The rear edge of a cloth cutter's knife has to be covered on the operator's side. Datum: the knife's centre on its outer face; x back, y up, z toward the operator.

- Knife: 100 mm across, turning; a 33 mm lock nut at its centre stays accessible.
- Fixing: an M4 thumb screw, from below, into the motor bowl's underside at (23.6, 49.8, 11). This surface leans back 30°. Behind it stands the gearbox's web, at z −4.6, with a stop 3.5 mm wide at (37, 40).
- Support: a steel standard at z −1.5 lies behind the knife and reaches past its rim at x 40 to 51, y −34 to −20.
- Oiler: 11.5 mm wide, at z −4 to 9, just ahead of the cover. At work it reaches 18.5 mm down from (−5.5, 57.5), leaning 16° to the rear.
- Sharpening stone: 35 mm across, centred 56 mm from the axle, 20° above the rear horizontal. At work its face is tilted 15° through the knife's rim, rising outward. It may advance 1.5 mm more.
- A finger's touch mustn't bend the cover onto the knife.
- It comes off by hand for a knife change.
- Oil and lint; 4,000 a year.

A cover fixed only at the top would bend onto the knife when its tail is touched. I give the tail a foot that rests on the standard, more than 1.5 mm outside the knife's rim. The plate is then held at both ends.

It is a curved shield, 2.6 mm thick and 1.2 mm in front of the knife, that leaves the lock nut open. Beyond a crease 46.5 mm from the centre a wing leans out at 15°, within about 0.5° of parallel to the stone's face. It clears the working stone by about 2.1 mm, but by only 1.9 mm near the neck. The further 1.5 mm of advance leaves 0.4 mm there, and a moulding of this size can warp by 0.3 mm. With the crease at 48 mm, the gap near the neck would be only 1.5 mm, and the advancing stone could rub the wing.

At the top a 2.2 mm flange lies under the bowl, with an open slot for the thumb screw. The slot opens toward the operator, the direction in which the mould draws, so it needs no slide. A rib behind the narrow neck stiffens it.

Glass-filled nylon is stiff, stands oil and suits injection moulding at this volume.

CAD program (OpenSCAD, mm):

```openscad
// Safety plate.

$fn = 96;
eps = 0.01;
ARC_STEPS = 32;  // segments in each rounded corner

BEVEL = 15;
CENTRES = 20;
MOTOR_Y = 14;
LEAN = 30;
BOWL_Z = 54.5;
PAD_Z = -4;
WEB_Z = -4.6;
UNDERSIDE_TILT = -1;
THUMB = [15.5, -25 * cos(UNDERSIDE_TILT)];  // the safety plate's screw
STANDARD_T = 2.5;
PLATE_Z = 1.2;
PLATE_T = 2.6;
CREASE_R = 46.5;  // the wing clears the stone at its full advance
CREASE_ANGLE = 18;
FLANGE_T = 2.2;
FLANGE_END = 30;
PLATE = [[5, 43.5], [30, 36.5, 25], [42, 14, 25], [35, -13, 70], [18.5, -34, 4], [42, -34, 1], [54.5, -15, 8],
         [84, 12.5, 17], [63.5, 31.5, 17], [45, 30, 5], [34.4, 40.2], [35.2, 41.6], [-0.3, 62.1]];
PLATE_BORDER = [[38, 12], [43.3, 9.5], [37.6, -14, 70], [24.5, -31.3, 2], [50, -31.3], [50, -40], [10, -40]];
PLATE_FOOT = [[39.8, -33.5], [41.8, -33.5], [50.7, -20], [48.7, -20]];  // rests on the standard, outside the blade

function xy(c) = [c[0], c[1]];
function unit(v) = v / norm(v);
function turn(v, a) = [v[0] * cos(a) - v[1] * sin(a), v[0] * sin(a) + v[1] * cos(a)];

// The arc of radius r that rounds corner p, on the way from a to b.
function arc(a, p, b, r) =
    let (
        u = unit(a - p),
        v = unit(b - p),
        half = acos(u * v) / 2,
        centre = p + unit(u + v) * r / sin(half),
        start = p + u * r / tan(half) - centre,
        sweep = sign(cross(v, u)) * (180 - 2 * half)
    )
    [for (i = [0 : ARC_STEPS]) centre + turn(start, sweep * i / ARC_STEPS)];

// A polygon through corners [x, y] or [x, y, radius].
module outline(corners) {
    n = len(corners);
    polygon([
        for (i = [0 : n - 1])
            each len(corners[i]) == 2
                ? [corners[i]]
                : arc(xy(corners[(i + n - 1) % n]), xy(corners[i]), xy(corners[(i + 1) % n]), corners[i][2])
    ]);
}

// All that lies between two levels of the safety plate, whose wing leans out over the stone.
module plate_slab(z0, z1) {
    rise = 50 * tan(BEVEL);
    rotate([0, 0, CREASE_ANGLE])
        rotate([90, 0, 0])
            linear_extrude(240, center = true)
                polygon([[-50, z0], [CREASE_R, z0], [CREASE_R + 50, z0 + rise],
                         [CREASE_R + 50, z1 + rise], [CREASE_R, z1], [-50, z1]]);
}

// A drafted block on the plate's back, toward -z.
module foot(points, height, draft = 1) {
    n = len(points);
    translate([0, 0, PLATE_Z])
        mirror([0, 0, 1])
            difference() {
                translate([0, 0, -eps])
                    linear_extrude(height + eps)
                        polygon(points);
                // the draft widens along each side
                for (i = [0 : n - 1])
                    hull()
                        for (p = [points[i], points[(i + 1) % n]])
                            translate([p[0], p[1], 0])
                                cylinder(h = height + eps, r1 = 0, r2 = (height + eps) * tan(draft));
            }
}

face = PLATE_Z + PLATE_T;
slot = THUMB[0];
web = -MOTOR_Y - WEB_Z - 0.1;
back = -MOTOR_Y - PLATE_Z;
front = -MOTOR_Y - face;
tip = THUMB[1] - 5;

module plate() {
    difference() {
        intersection() {
            linear_extrude(15) outline(PLATE);
            plate_slab(PLATE_Z, face);
        }
        // border
        translate([0, 0, face - 0.5])
            linear_extrude(1.5)
                outline(PLATE_BORDER);
    }
}

// the flange, drawn flat on the underside of the gearbox and thinned towards the web
module flange() {
    difference() {
        translate([0, 0, -FLANGE_T])
            linear_extrude(FLANGE_T)
                outline([[-7, tip, 3], [slot - 2.5, tip], [slot - 2.3, tip + 7.3, 2.2], [slot + 2.3, tip + 7.3, 2.2],
                         [slot + 2.5, tip], [25, tip, 2], [FLANGE_END, front], [FLANGE_END, back],
                         [FLANGE_END - 0.3, web], [-2, web], [-7.4, back], [-7.4, front]]);
        // relief
        translate([0, back, -FLANGE_T])
            rotate([2.5, 0, 0])
                translate([-20, 0.1, -1])
                    cube([60, 9.9, 1]);
    }
}

// From the underside of the gearbox to the plate's own frame.
module place_flange() {
    rotate([-90, 0, 0])
        translate([0, MOTOR_Y, 0])
            rotate([0, LEAN, 0])
                translate([-CENTRES, 0, BOWL_Z])
                    rotate([UNDERSIDE_TILT, 0, 0])
                        children();
}

// rib behind the neck, rooted in the plate because the wing rises over its end
module rib() {
    translate([0, 0, 0.5])
        foot([[38.9, 35.6], [35.1, 39.4], [35.1, 41.5], [32.3, 42.6], [33.1, 38.9], [37.7, 34.4]], 3.5);
}

union() {
    plate();
    place_flange() flange();
    rib();
    foot(PLATE_FOOT, PLATE_Z - PAD_Z - STANDARD_T);
}
```
